Cooled oil reaches the compression space of a helium scroll pump through this part, which crosses the hot gas between the pump's top head and its cast-iron fixed scroll. All on one upright axis and measured upward from the scroll's top face, the scroll has a 10 mm seat, 8 mm deep, over a 6 mm oil hole; the steel head has a 12.2 mm hole and lies from 33 to 37 mm; a stainless tube of 6.35 × 0.9 mm ends at 46 and bends from 75. The gas round it has 21 bar, more than the oil inside, and must not leak in at the seat, nor out at the head, which is proof-tested at 27.5 bar; 1,500 a year.

Two joints have to be tight: one in cast iron, which welds badly, and one in the steel head, which welds well. The pipe is therefore pressed into the scroll and welded into the head. It is turned from 12 mm bright S235 bar, whose outside already fits the head's hole, so outside only the seat is cut. That seat measures 10.03 mm for a press fit of 0.03 mm, and its shoulder comes down on the scroll's face and fixes the depth. For that the pipe's seat is only 7.5 mm long: at 8 mm, exactly as much as the scroll's is deep, its end could touch the floor first. Now 0.5 mm stays free under it. A 0.5 mm chamfer on that end leads the pipe into the scroll. A 6 mm bore carries on the scroll's oil hole. Below the brazing socket it narrows to 4 mm, because a 6 mm bore would leave the tube a ledge of only 0.2 mm to stop on. The socket, 6.45 mm wide and 10 mm deep, begins 9 mm above the head, so brazing stays off the weld.

CAD program (CadQuery, mm):

```python
"""Injection pipe. Pressed into the fixed scroll up to its shoulder.
The floor of the scroll's seat is on z = 0, so the scroll's top face lies on z = 8."""

from math import radians, tan
import cadquery as cq

BRAZE_GAP = 0.1
DRILL_POINT = 140
SCROLL_Z = 470
FIXED_H = 44
INJECTION_D = 6
INJECTION_PIPE_D, INJECTION_SEAT_D, INJECTION_PIPE_Z, INJECTION_PIPE_L = 12, 10, 506, 64
SEAT_ROOM = 0.5  # between the pipe's end and the seat's floor, so the shoulder lands first
SOCKET = 10
QUARTER = (6.35, 0.9, 13)


def drill_point(d, angle=DRILL_POINT):
    return d / 2 / tan(radians(angle / 2))


def drill_size(d):
    return round(20 * d) / 20


def blind(d, depth, angle=DRILL_POINT):
    """Holes that end in the drill's point."""
    return (
        cq.Workplane("XZ")
        .polyline([(0, 0), (d / 2, 0), (d / 2, depth), (0, depth + drill_point(d, angle))])
        .close()
        .revolve(360, (0, 0), (0, 1))
    )


def stub_bore(tube):
    return round(tube[0] - 2.7)


def port(tube):
    return drill_size(tube[0] + BRAZE_GAP)


seat, r, shoulder, top = (INJECTION_SEAT_D + 0.03) / 2, INJECTION_PIPE_D / 2, SCROLL_Z + FIXED_H - INJECTION_PIPE_Z, INJECTION_PIPE_L

pipe = (
    cq.Workplane("XZ")
    .polyline([(0, SEAT_ROOM), (seat - 0.5, SEAT_ROOM), (seat, SEAT_ROOM + 0.5), (seat, shoulder), (r, shoulder), (r, top), (0, top)])
    .close()
    .revolve(360, (0, 0), (0, 1))
    .cut(blind(INJECTION_D, top - 2 * SOCKET))
    .cut(cq.Workplane("XY").circle(stub_bore(QUARTER) / 2).extrude(top))
    .cut(cq.Workplane("XY").workplane(offset=top - SOCKET).circle(port(QUARTER) / 2).extrude(SOCKET))
)

result = pipe
```
